Each motor of a small racing quadcopter needs a mount on the end of its arm tube. Datum: centre of the motor's seat, x away from the body, z up.

- Tube: 14 mm outside, 12 mm bore, along x at z = -9.5, ending at x = -11. A notch in the top of its end, 3 mm wide and 3.5 mm long, is there to set the angle.
- Motor: 28 mm across, with four M3 threads 3.2 mm deep. Two lie on a 19 mm circle at 45° and 225°, two on a 16 mm circle at 135° and 315°.
- A 6 mm clip and the shaft's end turn under the motor's centre, down to z = -2.
- Three 1.7 mm wires come through the tube and rise side by side at x = -9.
- Loads: 7 N upward and 0.083 N m about z, plus knocks.
- The ground is 25.5 mm below the seat.
- The same part must serve left and right arms. 12,000 a year, for use over damp grass.

At 12,000 a year a mould pays, and glass-filled nylon stands the knocks. The tube enters a socket 13 mm deep and is bonded there with epoxy. The socket is 14.1 mm at its shoulder and opens by 0.6° of draft, which leaves room for glue. A 2.9 mm key at the shoulder enters the tube's notch, so the motor cannot be bonded on crooked.

The lift bends the pod most at the tube's end: 7 N x 11 mm = 0.08 N m. So it is 19.5 mm deep along all but the last millimetre of the socket and still about 17.5 mm deep at the tube's end, and sweeps up to a 3 mm plate under the outer part of the motor. Sunk M3 x 6 screws then reach 3 mm into the motor's threads.

Beyond the shoulder a 12.8 mm channel leads the wires to a 6.4 x 2.4 mm slot. A 7 mm hole clears the clip. Two flutes core out the thick shoulders beside the socket.

The model, in CadQuery:

```python
"""Pod. Origin in the middle of the motor seat; +x points away from the fuselage."""

import math
import cadquery as cq

ROTOR_X = 101
SEAT_Z = 25.5
M3_CLEAR = 3.3
M3_SINK = 6.7
TUBE_D, TUBE_WALL, TUBE_L, TUBE_Z = 14, 1, 180, 16  # the tube is sold ground, 14 h9
SOCKET_D = TUBE_D + 0.1
KEY_W, KEY_L, KEY_PLAY = 3, 2, 0.1  # a key in each pod clocks it in a notch of the tube
DRAFT = 0.6
POD_D, POD_NECK, POD_NECK_W, POD_BELLY, POD_RIM = 28, 24, 20.4, 10, 3
POD_FACET, POD_FACET_TIP = 4, -3.5
POD_SWEEP = [(-12, -19.5), (-9, -13.5), (-5.5, -8), (-1.5, -4.7), (2.5, -3.3), (5.5, -POD_RIM)]
POD_HOLE_D, POD_CHANNEL_D = 7, 12.8
FLUTE_R, FLUTE_W, FLUTE_ANGLE = 9.6, 4.4, 33
LEAD_R, LEAD_PITCH = 9, 2  # where the three phases rise
MOTOR_HOLES = [(span / 2 * math.cos(math.radians(a)), span / 2 * math.sin(math.radians(a)))
               for span, a in ((19, 45), (16, 135), (19, 225), (16, 315))]
LEAD_IN = 0.3


def tan(degrees):
    return math.tan(math.radians(degrees))


def turned(profile):
    """A solid of revolution about z through (radius, height) points."""
    return cq.Workplane("XZ").polyline(profile).close().revolve(360, (0, 0, 0), (0, 1, 0))


def pod_flank(inset=0):
    """Where the pod's straight flank meets its round end, and the flank's slope."""
    radius, neck = POD_D / 2 - inset, POD_NECK_W / 2 - inset
    angle = math.atan2(neck, -POD_NECK) - math.acos(radius / math.hypot(neck, POD_NECK))
    x, y = radius * math.cos(angle), radius * math.sin(angle)
    return x, y, (y - neck) / (x + POD_NECK)


def pod_bore():
    """The tube's socket with its lead-in, shoulder and key, and the wire channel beyond it."""
    shoulder, socket, key = TUBE_L / 2 - ROTOR_X, SOCKET_D / 2, (KEY_W - KEY_PLAY) / 2
    mouth = socket + (POD_NECK + shoulder) * tan(DRAFT)
    bore = (
        cq.Workplane("XY", origin=(0, 0, TUBE_Z - SEAT_Z))
        .polyline([(-POD_NECK, 0), (-POD_NECK, mouth + LEAD_IN), (LEAD_IN - POD_NECK, mouth), (shoulder, socket),
                   (shoulder, POD_CHANNEL_D / 2), (0, POD_CHANNEL_D / 2 + shoulder * tan(1)), (0, 0)])
        .close()
        .revolve(360, (0, 0, 0), (1, 0, 0))
    )
    bore = bore.cut(
        cq.Workplane("XY", origin=(0, 0, TUBE_Z - SEAT_Z + POD_CHANNEL_D / 2))
        .polyline([(shoulder, key), (shoulder - KEY_L + LEAD_IN, key), (shoulder - KEY_L, key - LEAD_IN),
                   (shoulder - KEY_L, LEAD_IN - key), (shoulder - KEY_L + LEAD_IN, -key), (shoulder, -key)])
        .close()
        .extrude(TUBE_WALL)
    )
    # two flutes core out the shoulders
    flute = cq.Sketch().rect(FLUTE_R, FLUTE_W).vertices().fillet(1.5)
    for angle in (FLUTE_ANGLE, 180 - FLUTE_ANGLE):
        bore = bore.union(
            cq.Workplane("YZ", origin=(-POD_NECK, 0, TUBE_Z - SEAT_Z))
            .transformed(rotate=(0, 0, angle))
            .center(FLUTE_R / 2, 0)
            .placeSketch(flute)
            .extrude(POD_NECK + shoulder, taper=DRAFT)
        )
    return bore


def pod_lead_slot():
    return (
        cq.Workplane("YX", origin=(-LEAD_R, 0, 0))
        .slot2D(2 * LEAD_PITCH + 2.4, 2.4)
        .extrude(5, taper=1)
    )


axis_z = TUBE_Z - SEAT_Z
depth, slope = POD_BELLY - axis_z + 1, pod_flank()[2]
belly = (
    cq.Workplane("XY", origin=(0, 0, axis_z - depth))
    .box(3 * POD_NECK, 2 * POD_D, depth, centered=(True, True, False))
    .cut(
        cq.Workplane("YZ", origin=(-POD_NECK - 1, 0, axis_z))
        .ellipse(POD_NECK_W / 2 - slope, POD_BELLY)
        .workplane(offset=POD_NECK + 1)
        .ellipse(POD_NECK_W / 2 + slope * POD_NECK, POD_BELLY)
        .loft()
    )
)

pod = cq.Workplane("XY")
for drop in (0, depth):
    inset = drop * tan(1)
    x, y, _ = pod_flank(inset)
    pod = (
        pod.workplane(offset=-drop)
        .moveTo(x, y)
        .lineTo(-POD_NECK, POD_NECK_W / 2 - inset)
        .lineTo(-POD_NECK, inset - POD_NECK_W / 2)
        .lineTo(x, -y)
        .threePointArc((POD_D / 2 - inset, 0), (x, y))
        .close()
    )
pod = pod.loft(ruled=True)

(x0, z0), (x1, z1) = POD_SWEEP[:2]
start = (x0 - (x1 - x0) / 3, z0 - (z1 - z0) / 3)
sweep = (
    cq.Workplane("XZ")
    .moveTo(*start)
    .spline(POD_SWEEP[1:], tangents=[(x1 - x0, z1 - z0), (1, 0)], includeCurrent=True)
    .lineTo(POD_D, -POD_RIM)
    .lineTo(POD_D, start[1])
    .close()
    .extrude(POD_D, both=True)
)
pod = pod.cut(sweep).cut(belly)

for s in (-1, 1):
    tip = cq.Vector(POD_FACET_TIP, s * (POD_NECK_W / 2 + slope * (POD_FACET_TIP + POD_NECK)), 0)
    high = cq.Vector(-POD_NECK, s * (POD_NECK_W / 2 - POD_FACET), 0)
    low = cq.Vector(-POD_NECK, s * POD_NECK_W / 2, -POD_FACET)
    facet = cq.Plane(origin=tip, xDir=low - tip, normal=(low - tip).cross(high - tip) * s)
    pod = pod.cut(cq.Workplane(facet).rect(4 * POD_D, 4 * POD_D).extrude(POD_D))

pod = pod.cut(pod_bore()).cut(pod_lead_slot())
pod = pod.cut(turned([(0, 0), (POD_HOLE_D / 2, 0), (POD_HOLE_D / 2 + depth * tan(1), -depth), (0, -depth)]))

# sunk motor screws
sink = (M3_SINK - M3_CLEAR) / 2
screw = turned([(0, 1), (M3_CLEAR / 2, 1), (M3_CLEAR / 2, sink - POD_RIM), (M3_SINK / 2 + 0.1, -POD_RIM - 0.1),
                (M3_SINK / 2 + 0.1 + depth * tan(1), -depth), (0, -depth)])
for x, y in MOTOR_HOLES:
    pod = pod.cut(screw.translate((x, y, 0)))

result = pod
```
